Each of a drone's six arms is a carbon tube held at its root between two flat plates. Two of these parts, one above and one below, grip each tube.

From the tube's axis:

- tube 30 mm outside, 27 mm inside;
- plates' inner faces 18 mm above and below;
- four M4 screws pass through both plates, 20 mm apart along the tube and 38 mm across it, each tightened to about 1.9 kN;
- full thrust of 50 N acts 414 mm out from the part's middle: 21 N m.

The tube may not rock, turn or be crushed. Upper and lower parts should be the same. Low mass matters, as it flies. Outdoors, with vibration. 1,200 are needed a year, and the tubes are replaced after crashes.

Two equal half shells, squeezed by the screws that already join the plates, grip the tube without drilling it. A damaged tube comes out when they are loosened.

Each half is 17.5 mm high instead of 18, so 1 mm stays open between them and the screws press on the tube, not on metal. The 30 mm bore matches the tube, which spreads the pressure over the carbon.

The length of 32 mm is set by rocking. Four screws press with 7.6 kN / (30 x 32) = 7.9 MPa. The arm's moment adds or takes away 6 x 21,000 / (30 x 32²) = 4.1 MPa at the ends, so the tube stays seated.

The width of 50 mm takes in the screws; only 1.75 mm is left between bore and holes. The bore has to be true, so the part is milled from 6061 bar, then anodised.

The part in build123d (millimetres):

```python
"""Arm clamp."""

from build123d import *

def four(x, y):
    return [(x, y), (-x, y), (-x, -y), (x, -y)]


ARM_D = 30
PLATE_Z = 18
CLAMP_L, CLAMP_W, CLAMP_GAP, CLAMP_SCREWS = 32, 50, 0.5, four(10, 19)
ADD, CUT = Mode.ADD, Mode.SUBTRACT
CENTRE = [(0, 0)]


def level(z=0):
    """Sketch plane (x, y) at a height; depths run up."""
    return Plane.XY.offset(z)


def across(x=0):
    """Sketch plane (y, z); depths run toward +x."""
    return Plane.YZ.offset(x)


def pad(plane, corners, depth, mode=ADD, radius=0, draft=0):
    with BuildSketch(plane) as outline:
        Polygon(*corners, align=None)
        if radius:
            fillet(outline.vertices(), radius)
    extrude(outline.sketch, depth, dir=plane.z_dir, taper=draft, mode=mode)


def block(x0, x1, y0, y1, z0, z1, mode=ADD):
    pad(level(z0), [(x0, y0), (x1, y0), (x1, y1), (x0, y1)], z1 - z0, mode)


def boss(plane, diameter, depth, spots=CENTRE, mode=ADD, draft=0):
    with BuildSketch(plane) as outline:
        with Locations(*spots):
            Circle(diameter / 2)
    extrude(outline.sketch, depth, dir=plane.z_dir, taper=draft, mode=mode)


def holes(plane, diameter, depth, spots=CENTRE):
    boss(plane, diameter, depth, spots, CUT)


with BuildPart() as part:
    block(-CLAMP_L / 2, CLAMP_L / 2, -CLAMP_W / 2, CLAMP_W / 2, CLAMP_GAP, PLATE_Z)
    holes(across(-CLAMP_L / 2), ARM_D, CLAMP_L)  # 30 mm tube
    holes(level(), 4.5, PLATE_Z, CLAMP_SCREWS)

result = part.part
```
